Underside of a 2.5 kg bench shaker with a 15 W motor inside. Heights are from the housing seam, positions from the motor axis.

- Housing: rounded-square edge, 150 × 154 mm, with a tongue 1 mm thick and 2 mm long, set in 1.3 to 1.4 mm.
- Housing bosses end at +17.5 mm, at (±60, ±27), with 13.5 mm free round them, and take 2.9 mm tapping screws from below.
- A steel plate rests at −6.5 mm. Its M4 threads at (±50, ±51) hold the feet through 8 mm sleeves, which pass through this part.
- The plate has a 42 × 8 mm slot centred at (0, −30).
- A counterweight sweeps a 26.5 mm radius from +23 to +29 mm. Loose motor wires in front must not reach it. A carrier moves above +31.5 mm.
- The bench is at −20.5 mm.
- Let air and a buzzer's sound through.
- 3,000 a year.

The base closes the unit and locates things. The steel plate takes the bending, and on the bench its load passes through the base's floor only at the feet. When the unit is lifted by its housing, the plate still lies on the base's pads, and the floor carries the load from the feet to the four posts, at most about 6 N each. ABS, injection moulded, gives posts, fence and vents in one shot.

It is a pan 10 mm deep with a 2.4 mm floor. A rebate 2.4 mm deep inside the rim takes the housing's tongue with 0.2 to 0.3 mm of play. Low pads round the sleeve holes rise 1.1 mm to meet the steel plate at −6.5 mm.

The four screw posts reach +17.5 mm. They are cored from below, which leaves walls of about 1.8 mm and lets a short screw sit deep inside.

A fence 38 mm long rises through the plate's slot to +30 mm. It stands about 2.8 mm outside the counterweight's sweep and 1.5 mm under the carrier. It is 1.2 mm thick at the top and thickens downwards with the draft. Fence and posts blend into the floor with 1.2 mm radii. Two rows of eleven slots pass air and sound.

The part in CadQuery (millimetres):

```python
"""Base."""

import math
import cadquery as cq

DRAFT, SHUT_OFF = 0.6, 3
CLEAR_3 = 3.4
SEAM_Z = 20.5
ROWS = [(0, 75, 77, 4.7), (11.5, 71.5, 73.5, 4), (23.5, 67, 68.5, 3.3), (34.5, 61.5, 63, 2.6), (43.5, 55.5, 55.5, 2)]  # z, half width, half depth, squareness
POSTS = [(x, y) for x in (-60, 60) for y in (-27, 27)]
POST_Z = 17.5
POST_D = 10.5
BASE_H, BASE_WALL, BASE_TAPER, LAP = 10, 2.4, 1.5, 2
FEET = [(x, y) for x in (-50, 50) for y in (-51, 51)]
FOOT_H = SEAM_Z - BASE_H
SLEEVE_D = 8
VENTS, VENT_PITCH, VENT_Y = 11, 7, 62  # slots for air and the buzzer's sound
FENCE_W, FENCE_Y, FENCE_TOP = 38, -30, 30  # keeps the motor lead's slack off rotor and counterweight
BALLAST_Z = 14


def plan(z, a, b, n, inset=0):
    """The body's rounded-square outline at one height; n = 2 is a circle."""
    turns = [k * math.tau / 48 for k in range(48)]
    radii = [(abs(math.cos(t) / (a - inset)) ** n + abs(math.sin(t) / (b - inset)) ** n) ** (-1 / n) for t in turns]
    points = [cq.Vector(r * math.cos(t), r * math.sin(t), z) for r, t in zip(radii, turns)]
    edge = cq.Edge.makeSpline(points[12:] + points[:12], periodic=True, parameters=list(range(49)))
    return cq.Wire.assembleEdges([edge])


def band(*levels):
    """A solid of the seam's outline through (z, inset) levels."""
    wires = [plan(z, *ROWS[0][1:], inset) for z, inset in levels]
    return cq.Workplane(obj=cq.Solid.makeLoft(wires, True))


def cones(points, z, bottom_radius, top_radius, height):
    """Equal upright cones standing at height z."""
    solids = [cq.Solid.makeCone(bottom_radius, top_radius, height, cq.Vector(x, y, z)) for x, y in points]
    return cq.Workplane(obj=cq.Compound.makeCompound(solids))


def base_outside():
    return band((-BASE_H, BASE_TAPER), (0, 0)).edges("<Z").fillet(2.5)


def base_room():
    floor = BASE_WALL - BASE_H
    return (
        band((floor, BASE_WALL + 1.7), (floor + 0.8, BASE_WALL + 1), (-LAP - 0.4, BASE_WALL + 0.2))
        .union(band((-LAP - 0.4, 1.2), (0, 1)))
        # the ballast plate lies on these
        .cut(cones(FEET, floor, SLEEVE_D / 2 + 2.1, SLEEVE_D / 2 + 2, BALLAST_Z - SEAM_Z - floor))
    )


def base_posts():
    floor = BASE_WALL - BASE_H
    fence = (
        cq.Workplane("XY", origin=(0, FENCE_Y, FENCE_TOP))
        .slot2D(FENCE_W, 1.2)
        .extrude(floor - FENCE_TOP, taper=-DRAFT)
    )
    return (
        band((floor - BASE_WALL / 2, 2 * BASE_WALL), (floor, 2 * BASE_WALL))  # the floor into which their roots blend
        .union(cones(POSTS, floor, POST_D / 2 + 0.5, POST_D / 2, POST_Z - floor))
        .union(fence)
        .edges(cq.selectors.BoxSelector((-69, -40, floor - 0.1), (69, 40, floor + 0.1), boundingbox=True))
        .fillet(BASE_WALL / 2)
    )


def base_holes():
    screws = (
        cq.Workplane("XY", origin=(0, 0, -BASE_H))
        .pushPoints(POSTS)
        .circle(CLEAR_3 / 2 + 0.1)
        .extrude(BASE_H + POST_Z)
    )
    vents = (
        cq.Workplane("XY", origin=(0, 0, -BASE_H))
        .rarray(VENT_PITCH, 2 * VENT_Y, VENTS, 2)
        .slot2D(12, 2.2, 90)
        .extrude(BASE_WALL, taper=SHUT_OFF)
    )
    return (
        cones(POSTS, -BASE_H, 4, 3.5, BASE_H + POST_Z - BASE_WALL)
        .union(screws)
        .union(cones(FEET, -BASE_H, SLEEVE_D / 2 + 0.35, SLEEVE_D / 2 + 0.25, BALLAST_Z - FOOT_H))
        .union(vents)
    )


result = base_outside().cut(base_room()).union(base_posts()).cut(base_holes())
```
